A cover that gives a toy robot's thin upper arm some bulk; 120,000 a year, one design for both arms. It comes off by hand.

Lengths run from the shoulder ball's centre towards the elbow, at 48 mm. Heights run outward from a plane 5.8 mm inboard of both ball centres. The arm offers a 5.28 mm friction pin at length 13, which stands out from height 10.8 to 20.7, with a bead at its tip and a 6 mm flange at its foot. Near length 21 the arm has a lengthwise rib 2.4 mm thick, whose top is at 9.4; a cross web on both sides of it, 6.8 mm wide in all, has its top at 7.0. Round the pin's foot the arm has an 8.4 mm boss that ends at 10.7. The cover must not turn on its pin.

The shoulder's jaws, 16 mm wide, reach from length -10.5 to 8.6 and up to height 10.8. At the elbow the forearm's own cover swings underneath; within 5.3 mm of the elbow's axis it rises to 17.7, and it climbs on at 23° beyond. The elbow is a ball joint, so the forearm also leans outward, by up to 5°. The elbow should still look covered. There is no load but handling.

It should look massive and weigh little, so it is a hollow ABS moulding with flanks about 2 mm thick and a curved outer body, some 31 mm across at its widest.

The rim follows what lies beneath. At the shoulder end it crosses the jaws at 11.2, which is 0.4 mm clear. It drops to 5.9 beside the pin to hide the link, then climbs to 18.9 at the elbow. There a round cap of 10.6 mm reaches over the joint, 1.2 mm above the forearm's cover. The lean sets that height. With the cap's underside at 18 the gap would be 0.3 mm, enough for the swing, but about 1.5° outward would close it, and at 5° the forearm's cover would stand up to 0.7 mm into the cap. At 18.9 it still passes 0.2 mm below, and the cap is 1.3 mm thick.

One tube at length 13 takes the pin. It has a 5.2 mm land at mid-depth and a counterbore at each end, for the flange below and the bead above.

A single round pin would let the cover spin, so a fork 8 mm further on straddles the arm's rib. Its slot is 2.6 mm wide; 0.1 mm a side over 8 mm allows about 0.7° of turn.

Grooves, rivet marks and a sunken label field are moulded in as decoration.

The part in CadQuery (millimetres):

```python
"""Upper shell."""

import math
import cadquery as cq

PITCH = 10
DRAFT = 0.6
HOLE, LAND = 5.2, 1.2  # a hole is drafted but for a plain land on each side of its waist
SEAT_D, SEAT_DEEP = 6.2, 0.9  # counterbore for a pin's flange or bead
PLAY = 0.2
UPPER_L = 48
WEB = 2.4
WEB_HALF = 3.6
UPPER_PIN = 13
SHELL_Z = 10.8
SHELL_TOP, SHELL_WALL, LINK_Z = SHELL_Z + PITCH, 1.6, SHELL_Z - PITCH / 2
SADDLE = 8  # from a shell's pin to the fork that straddles its link and keeps it from turning
UPPER_PLANS = [(5, [(-9, 6), (-4, 12), (8, 15.5), (22, 15), (34, 12), (45, 8.5)]),
               (12, [(-8.6, 5.8), (-3.8, 11.4), (8, 14.5), (22, 13.6), (34, 10.6), (45, 7.6)]),
               (18.6, [(-7.6, 5.2), (-3.2, 9.8), (7.5, 11.4), (21, 9.2), (33.5, 6.6), (45, 5.2)]),
               (SHELL_TOP, [(-5.8, 4.2), (-2.2, 7.8), (7, 8.8), (19, 6), (33, 4.2), (45, 3.6)])]
UPPER_RIM = [(-20, 11.2), (-3, 11.2), (5, 5.9), (12, 5.9), (26, 8.4), (39, 12.8), (41.5, 18.9), (65, 18.9)]  # its end clears the forearm's cover, which leans out by 5 degrees
UPPER_SEAMS = [[(9.3, 12.8), (10.3, 16.5)], [(12.5, 12.3), (13.6, 16.5)], [(21.2, 16), (20.9, 13.8), (21.7, 11.9), (27.7, 5.6)], [(32.7, 7.5), (38.8, 7.9)]]


def along(half):
    """A whole outline from its upper half, listed from left to right."""
    return [*[(x, -y) for x, y in half], *reversed(half)]


def strokes(*lines, width=0.5):
    """Narrow strips along open polylines."""
    sketch = cq.Sketch()
    for line in lines:
        for (x, y), (u, v) in zip(line, line[1:]):
            angle = math.degrees(math.atan2(v - y, u - x))
            sketch.push([((x + u) / 2, (y + v) / 2)]).slot(math.hypot(u - x, v - y), width, angle)
    return sketch.reset()


def flare(size, depth):
    """A size at the mouth of a drafted hole that has the given size at that depth."""
    return size + 2 * depth * math.tan(math.radians(DRAFT))


def profile(points, width=80):
    """A side view (X, Z), drawn right across Y."""
    return cq.Workplane("XZ").polyline(points).close().extrude(width / 2, both=True)


def bore(x, mouth, waist, seat=SEAT_DEEP, d=HOLE, land=LAND):
    """Core of a hole from its mouth to its waist: a counterbore, a taper, and the land that grips."""
    depth, way = abs(mouth - waist), math.copysign(1, mouth - waist)
    half = [(0, 0), (d / 2, 0), (d / 2, land), (flare(d, depth - seat - land) / 2, depth - seat),
            (SEAT_D / 2, depth - seat), (SEAT_D / 2 + seat / 50, depth), (0, depth)]
    return (
        cq.Workplane("XZ", origin=(x, 0, waist))
        .polyline([(r, way * z) for r, z in half])
        .close()
        .revolve(360, (0, 0), (0, 1))
    )


def shell_plan(half, wall, z):
    """Two curved flanks between straight ends."""
    flank = [(x + wall * ((k == 0) - (k == len(half) - 1)), max(y - wall, 0.3)) for k, (x, y) in enumerate(half)]
    other = [(x, -y) for x, y in flank]
    return (
        cq.Workplane(origin=(0, 0, z))
        .spline(other)
        .lineTo(*flank[-1])
        .spline(flank[::-1])
        .close()
    )


def shell_body(plans, wall=0):
    """The outer body of an arm shell, or the room `wall` inside it."""
    low, top = plans[0][0], plans[-1][0]
    wires = [shell_plan(half, wall, z - wall * (z - low) / (top - low)).val() for z, half in plans]
    return cq.Workplane(obj=cq.Solid.makeLoft(wires, True))


def under(rim):
    """All that lies inboard of a shell's rim."""
    return profile([(rim[0][0], -30), (rim[-1][0], -30), *reversed(rim)])


def shell_socket(part, x):
    top, end = SHELL_TOP - 0.5, SHELL_Z + 0.1
    part = part.union(cq.Workplane(origin=(x, 0, top)).circle(8.2 / 2).extrude(end - top, taper=DRAFT))
    for mouth in (SHELL_TOP, SHELL_Z):
        part = part.cut(bore(x, mouth, SHELL_TOP - PITCH / 2, SEAT_DEEP + 0.1))
    top, end = SHELL_TOP - 1.2, LINK_Z + WEB / 2 + 0.3
    fork = cq.Workplane(origin=(x + SADDLE, 0, top)).rect(1.6, 6.6).extrude(end - top, taper=DRAFT)
    slot = cq.Workplane(origin=(x + SADDLE, 0, LINK_Z)).rect(2, WEB + PLAY).extrude(WEB_HALF + PLAY, taper=DRAFT)
    return part.union(fork).cut(slot)


def seams(plans, lines, rivets, ledge):
    """Grooves and rivet marks in both flanks of a shell, and a ledge that runs along them between two stations."""
    level, half = plans[1]
    start = plans[0][0] + 0.5
    marks = strokes(*lines, width=0.7).push(rivets).circle(1.1 / 2).reset()
    grooves = (
        cq.Workplane(origin=(0, 0, start))
        .placeSketch(marks)
        .extrude(SHELL_TOP + 1 - start)
        .mirror("XZ", union=True)
        .cut(shell_body(plans, 0.3))
    )
    x0, x1 = ledge
    step = (
        cq.Workplane(origin=((x0 + x1) / 2, 0, level))
        .rect(x1 - x0, 40)
        .extrude(SHELL_TOP - level)
        .cut(shell_plan(half, 0.35, level).extrude(SHELL_TOP - level))
    )
    return grooves.union(step)


tail = UPPER_RIM[-1][1]
part = (
    shell_body(UPPER_PLANS)
    .cut(seams(UPPER_PLANS, UPPER_SEAMS, [(0.2, 11.9), (19, 11.9)], (-3, 21)))
    .cut(profile([(21, SHELL_TOP + 1), (21, SHELL_TOP), (23, SHELL_TOP - 0.6), (60, SHELL_TOP - 0.6), (60, SHELL_TOP + 1)]))
    .cut(shell_body(UPPER_PLANS, SHELL_WALL + 0.4))
    .cut(under(UPPER_RIM))
)

# cap over the elbow
part = part.union(
    cq.Workplane(origin=(UPPER_L, 0, tail)).circle(10.6 / 2).extrude(SHELL_TOP - 0.6 - tail, taper=8)
)
part = part.cut(
    cq.Workplane(origin=(0, 0, SHELL_TOP - 0.6))
    .pushPoints([(UPPER_L + 2.5, 0), (27, 0)])
    .circle(1.2 / 2)
    .extrude(-0.3)
)

# label field
part = part.cut(
    cq.Workplane(origin=(0, 0, SHELL_TOP))
    .polyline(along([(-4.8, 3.6), (-1.6, 6.9), (6.8, 7.7), (8.6, 7.4)]))
    .close()
    .extrude(-0.3)
)

result = shell_socket(part, UPPER_PIN)
```
